Each of a robot's two tables runs on a bed like this, sunk through a steel deck; 1,200 a year. Datum: x forward from the bed's middle, y to the right, z up from the rail's seat.
- Rail: 15 wide, 440 long, y -19, M4 at 60 pitch.
- Motor below: axis (-200, 12), pilot 38.1, M4 on a 47.14 square. Pulley steady: M3 at x -223, y 5 and 19. Idler: M4 at (214.5, 30). The belt pulls 130 N between them.
- Home switch: M3 at x -136 and -118, y 32; its lead goes down.
- Three cross members: seats z -7, 90.4 wide; M5 at x 188, 38, -112, y ±33.
- End plates: x ±230; M4 at y ±43, z 21.
- Deck: top z 12, window 91 wide. Spilt glue 10 deep must stay out.
- Moving saddle: underside z 28 within y ±48, z 18 outside.
- 5 kg may stand 225 behind the middle.

A constant section 460 long, 1,200 times a year, suits a 6063 extrusion. Of its long faces only the underside and the rail's seat are milled, the seat while the bed lies on the faced underside, so rail and mounting stay parallel.

The web is 8 mm thick, which gives the M4 and M5 screws full threads without nuts. Its walls are 4 mm. At 90 wide, the bed drops through the deck's window from above. Flanges widen it to 96 at z 13, so they overhang the window and press a sealing strip on the deck. Above them the rims rise to z 25. That is 13 over the deck, enough for the 10 mm spill, and 3 under the saddle.

The last cross member leaves the rear end overhanging. With 5 kg there, about 98 beyond the support, the section bends less than 0.01 mm. The motor's pilot sits in a bored hole through the web, and an 8.5 hole takes the switch's lead.

The part in build123d (millimetres):

```python
"""Y bed."""

import math
from build123d import *

PITCH = {3: 0.5, 4: 0.7, 5: 0.8, 6: 1, 8: 1.25}
TAP_DRILL = {3: 2.5, 4: 3.3, 5: 4.2, 6: 5, 8: 6.8}
LEAD_IN = 0.3
GASKET_GAP = 1
DECK_Z = 125
CROSS_Y = (110, 260, 410)
WEB_BACK, WEB_TOP, SEAT_W = -7, 1, 15.1
BED_W, BED_WALL = 90, 4
RAIL_Y, BELT_Y, SWITCH_Y = -19, 12, 32
RAIL_PITCH = 60
MOTOR_HOLES = 47.14
MOTOR_PILOT = 38.1
STEADY_SCREWS = [(-23, -7), (-23, 7)]
YOKE_SCREW = (8, 18)
SWITCH_HOLES = 18
SWITCH_WAY = 8.5
END_T = 10  # thickness of the end plates
Y_FRONT = 58
Y_L = 480
Y_MID, Y_SEAT_Z, Y_BED_L = Y_FRONT + Y_L / 2, 113, Y_L - 2 * END_T
Y_MOTOR, Y_SPAN, Y_RAIL_L, Y_SWITCH = -200, 406.5, 440, -127
Y_SWITCH_WAY = (-152, 36)
Y_DECK = DECK_Z - Y_SEAT_Z
Y_SHOULDER = Y_DECK + GASKET_GAP
Y_LIP, Y_WAIST, Y_PORT, Y_FLANGE = (39, 47), 25, (43, 21), 3  # the bed's rim
Y_END_W = 96
Y_BED_SCREW = 33
UP = (0, 0, 1)
DOWN = (0, 0, -1)
SIDES = -1, 1
STANDS, HANGS = (Align.CENTER, Align.CENTER, Align.MIN), (Align.CENTER, Align.CENTER, Align.MAX)


def facing(way, points):
    """Places on a face that looks this way."""
    return [Location(Plane(point, z_dir=way)) for point in points]


def grid(width, depth, x=0, y=0):
    return [(x + a * width / 2, y + b * depth / 2) for a in SIDES for b in SIDES]


def row(length, pitch):
    count = int((length - 12) // pitch) + 1
    return [(k - (count - 1) / 2) * pitch for k in range(count)]


def outline(*points, mode=Mode.ADD):
    """A polygon of the open sketch, whichever way it runs."""
    area = sum(a[0] * b[1] - a[1] * b[0] for a, b in zip(points, points[1:] + points[:1]))
    Polygon(*(points if area > 0 else points[::-1]), align=None, mode=mode)


def both_sides(*points):
    return *points, *((-x, y) for x, y in points[::-1])


def near(sketch, *points):
    return [min(sketch.vertices(), key=lambda v: math.dist((v.X, v.Y), point)) for point in points]


def plain_holes(d, places, depth):
    with Locations(*places):
        Cylinder(d / 2, depth, align=HANGS, mode=Mode.SUBTRACT)


def chamfered_holes(d, places, depth, mouth=None):
    mouth = mouth or d + 2 * LEAD_IN
    plain_holes(d, places, depth)
    with Locations(*places):
        Cone(d / 2, mouth / 2, (mouth - d) / 2, align=HANGS, mode=Mode.SUBTRACT)


def tapped_holes(size, places, depth):
    plain_holes(size, places, depth)


def blind_tapped_holes(size, places, depth):
    plain_holes(size, places, depth)
    plain_holes(TAP_DRILL[size], places, depth + 2 * PITCH[size])


def rail_screws(length):
    return [(x, RAIL_Y) for x in row(length, RAIL_PITCH)]


def on_top(points, z):
    return facing(UP, [(x, y, z) for x, y in points])


def underneath(points, z):
    return facing(DOWN, [(x, y, z) for x, y in points])


def on_end(side, points, x):
    return facing((side, 0, 0), [(x, y, z) for y, z in points])


def web_features(length, rail, motor, span, switch):
    """Rail seat, motor seat and the holes for steady, yoke and home switch, in the web of the open bed"""
    web = WEB_TOP - WEB_BACK
    with Locations((0, RAIL_Y, 0)):
        Box(length, SEAT_W, WEB_TOP, align=STANDS, mode=Mode.SUBTRACT)
    tapped_holes(4, on_top(rail_screws(rail) + grid(MOTOR_HOLES, MOTOR_HOLES, motor, BELT_Y) + [(motor + span + YOKE_SCREW[0], BELT_Y + YOKE_SCREW[1])], WEB_TOP), web)
    tapped_holes(3, on_top([(switch + side * SWITCH_HOLES / 2, SWITCH_Y) for side in SIDES] + [(motor + x, BELT_Y + y) for x, y in STEADY_SCREWS], WEB_TOP), web)
    chamfered_holes(MOTOR_PILOT + 0.1, underneath([(motor, BELT_Y)], WEB_BACK), web)


def y_bed_section():
    half = BED_W / 2
    with BuildSketch() as section:
        outline(*both_sides((half, WEB_BACK), (half, Y_SHOULDER), (Y_END_W / 2, Y_SHOULDER), (Y_END_W / 2, Y_SHOULDER + Y_FLANGE), (Y_LIP[1], Y_SHOULDER + Y_FLANGE),
                            (Y_LIP[1], Y_WAIST), (Y_LIP[0], Y_WAIST), (Y_LIP[0], Y_DECK + 4), (half - BED_WALL, Y_DECK + 2), (half - BED_WALL, WEB_TOP)))
        fillet(near(section, *both_sides((Y_LIP[1], Y_WAIST), (half, WEB_BACK))), 1)
    return section.sketch


with BuildPart() as bed:
    with BuildSketch(Plane.YZ):
        add(y_bed_section())
    extrude(amount=Y_BED_L / 2, both=True)
    web_features(Y_BED_L, Y_RAIL_L, Y_MOTOR, Y_SPAN, Y_SWITCH)
    chamfered_holes(SWITCH_WAY, underneath([Y_SWITCH_WAY], WEB_BACK), WEB_TOP - WEB_BACK)
    tapped_holes(5, on_top([(Y_MID - y, side * Y_BED_SCREW) for y in CROSS_Y for side in SIDES], WEB_TOP), WEB_TOP - WEB_BACK)
    for side in SIDES:
        blind_tapped_holes(4, on_end(side, both_sides(Y_PORT), side * Y_BED_L / 2), 12)

result = bed.part
```
